Once a turn, a slot in a spinning disc lets an ion beam through. This part catches the beam so that its current can be measured.

Datum: centre of the part's underside; x across, y along, z toward the beam.
- It stands on two ceramic stand-offs, 12 mm across with M4 threads, at y ±70.
- The lead that carries its current away comes up from below to x = 26, y = 99.
- The beam arrives along -z, anywhere within x ±20 and y ±97. Average heat up to 13 W.
- Electrons knocked out by the beam should stay inside.
- The earthed housing round it is 96 x 242 mm inside, with 12 mm corners. Keep at least 5 mm from it.
- A plate at -1 kV starts at z = 126. Keep at least 20 mm from it. Its lead, 1.5 mm thick, runs up beside the part at x = -41, y = 99.
- High vacuum. No steel or copper alloy where the beam lands, and no insulating skin.
- 50 a year.

Catching the beam takes a deep box; measuring it takes bare metal all round. I mill the box from a block of 6061 and leave it uncoated. A folded or welded one would have seams that trap gas.

Outside it is 70 x 230 mm, which leaves 13 mm to the housing at the sides and 6 mm at the ends. The outer corners have a 15 mm radius, so they also stay clear of the housing's corners. At 100 mm tall it ends 26 mm short of the charged plate. That plate's lead passes one side at 5 mm, which is ample for 1 kV in high vacuum.

The pocket is 60 x 220 and 94 deep. It is deeper than it is wide: seen from the middle of the floor, the opening fills only about 15% of the view, so most electrons land on a wall. Walls of 5 mm and a 6 mm floor are ample for 13 W and stiff enough to mill.

Two 4.5 mm holes in the floor take the stand-offs' screws. They lie on the centre line, so the beam meets the screw heads; that is the price of the given stand-offs. The usual stainless screws would put steel in the beam, so these must be M4 x 12 screws of bare aluminium.

Without a terminal for the lead that carries its current, the cup can't measure anything. So the floor has an M3 thread right through at x = 26, y = 99, where the lead comes up, which is outside the beam. An M3 x 6 screw from below holds the lead's lug.

The model, in build123d:

```python
"""Faraday cup. Its centre lies at y = 211 here, which is the brief's y = 0; x and z are the brief's."""

from functools import cache
from build123d import *

UP = (0, 0, 1)
RIGHT = (1, 0, 0)
BACK = (0, 1, 0)


def grid_of(xs, ys, zs):
    return [(x, y, z) for x in xs for y in ys for z in zs]


def both(size, middle=0):
    return middle - size, middle + size


PITCH = {3: 0.5, 4: 0.7, 5: 0.8, 6: 1, 8: 1.25, 10: 1.5, 12: 1.75}
CLEARANCE = {3: 3.4, 4: 4.5, 5: 5.5, 6: 6.6, 8: 9, 10: 11, 12: 13.5}
LEAD_IN = 0.5
CUP_YS = (70, 352)
CUP_MID = sum(CUP_YS) / 2
CUP_POST_YS = both(70, CUP_MID)
CUP_H = 100
CUP_LEAD = (26, CUP_MID + 99, 0)  # the lug of the lead that carries the current away


def section(points, edge=LEAD_IN):
    """Half section of a turned piece from (radius, z) corners. Square outer corners get a lead-in chamfer; a third value sets its size."""
    turn = sum(a[0] * b[1] - b[0] * a[1] for a, b in zip(points, [*points[1:], points[0]]))
    corners = []
    for before, corner, after in zip([points[-1], *points], points, [*points[1:], points[0]]):
        here, size = Vector(corner[:2]), corner[2] if len(corner) > 2 else edge
        back, on = Vector(before[:2]) - here, Vector(after[:2]) - here
        if size and here.X and abs(back.dot(on)) < 1e-6 and on.cross(back).Z * turn > 0 and min(back.length, on.length) > size + 0.35:
            corners += [here + back.normalized() * size, here + on.normalized() * size]
        else:
            corners.append(here)
    return Plane.XZ * Face(Wire.make_polygon(corners))


def outline(points, plane=Plane.XY):
    """A flat outline from (x, y) or (x, y, corner radius)."""
    with BuildSketch() as sketch:
        with BuildLine():
            Polyline(*[p[:2] for p in points], close=True)
        make_face()
        for x, y, radius in (p for p in points if len(p) > 2):
            fillet(sketch.vertices().sort_by_distance((x, y, 0))[0], radius)
    face = sketch.face()
    return plane * (face if face.normal_at().Z > 0 else -face)


def block(xs, ys, zs, radius=0, mode=Mode.ADD):
    """A box between limits, its upright edges rounded."""
    extrude(outline([(x, y, radius)[: 3 if radius else 2] for x, y in ((xs[0], ys[0]), (xs[1], ys[0]), (xs[1], ys[1]), (xs[0], ys[1]))], Plane.XY.offset(zs[0])), zs[1] - zs[0], mode=mode)


def facing(point, way):
    """A place at the point whose -z runs along the way."""
    return Plane(origin=point, x_dir=BACK if abs(way[0]) > 0.9 else RIGHT, z_dir=-Vector(way)).location


def drill(points, way, steps):
    """Holes from the points along the way; steps are (diameter, depth) corners of the hole's wall."""
    cutter = Solid.revolve(section([(0, 0), *[(d / 2, -depth) for d, depth in steps], (0, -steps[-1][1])], 0), 360, Axis.Z)
    add([facing(p, way) * cutter for p in points], mode=Mode.SUBTRACT)


class Hole(list):
    """The corners of a hole's wall, with its thread (size, pitch) or its H7 fit."""

    thread, fit = None, False


def plain(d, depth):
    return Hole([(d, 0), (d, depth)])


def clear(size, depth):
    return plain(CLEARANCE[size], depth)


def threaded(size, depth, pitch=None):
    hole = plain(size, depth)
    hole.thread = size, pitch or PITCH[size]
    return hole


@cache
def make_faraday_cup():
    with BuildPart() as p:
        block(both(35), both(115, CUP_MID), (0, CUP_H), 15)
        block(both(30), both(110, CUP_MID), (6, CUP_H), 10.5, Mode.SUBTRACT)
        drill(grid_of([0], CUP_POST_YS, [0]), UP, clear(4, 6))
        drill([CUP_LEAD], UP, threaded(3, 6))
    return p.part


def thread(male, d, z_from, z_to, at=((0, 0),), pitch=None):
    return [{"male": male, "d": d, "pitch": pitch or PITCH[d], "from": [p[0], p[1], z_from], "to": [p[0], p[1], z_to]} for p in at]


result = make_faraday_cup()
```
